- 600 a year: two joints of a robot arm use one each.
- Job: press the bottom of a strain wave gear's thin steel cup against its output hub, so that friction carries the joint's torque, 110 N m at peak.
- The cup's thick centre is Ø40 outside, Ø20 inside and 5.3 mm thick. Beyond Ø40 it is a thin, flexing wall that nothing may touch.
- Eight M4 cap screws on a 30 mm circle pass through it, the cup and the hub. Diamond-coated shims under the cup give a friction coefficient of 0.45.
- From the thick centre to the wave generator inside the cup there are 16.5 mm, screw heads included. A Ø10 shaft turns in the middle. It goes in after the ring, with a Ø16 bearing already on its end.
- Runs in grease.

To hold 110 N m at 15 mm radius, each screw has to clamp with 110 / (8 × 0.45 × 0.015) = 2 kN. The ring spreads the pressure of the eight heads over the cup's centre, which could otherwise be marked and settle.

It is turned from 42CrMo4 bar, drilled and blackened. The strong steel stands the pressure under the small M4 heads.

Its outside is Ø40, exactly that of the thick centre. Inside its 0.5 mm chamfers it bears from Ø21.4 to Ø39, so it supports nearly all of the centre and stays off the flexing wall, even if the play of the screw holes lets it sit 0.25 mm to one side. The bore of 20.4 clears the shaft and lets its bearing through. The 4.5 mm holes leave at least 2.5 mm of metal to either edge, and 2 mm at the chamfered faces.

With 4.5 mm of thickness and 4 mm of screw head, 8 mm stay free in front of the wave generator.

CAD program (CadQuery, mm):

```python
"""Large clamp ring."""

import cadquery as cq

LEAD_IN = 0.5
CLEAR = 4.5
BOSS, BORE, BOSS_CIRCLE = 40, 20, 30
CUP_SCREWS = 8
CLAMP_RING_T = 4.5

result = (
    cq.Workplane("XY")
    .circle(BOSS / 2)
    .circle((BORE + 0.4) / 2)
    .extrude(CLAMP_RING_T)
    .faces("<Z or >Z")
    .edges()
    .chamfer(LEAD_IN)
)

# screw holes
screw_holes = (
    cq.Workplane("XY")
    .polarArray(BOSS_CIRCLE / 2, 0, 360, CUP_SCREWS)
    .circle(CLEAR / 2)
    .extrude(CLAMP_RING_T)
)
result = result.cut(screw_holes)
```
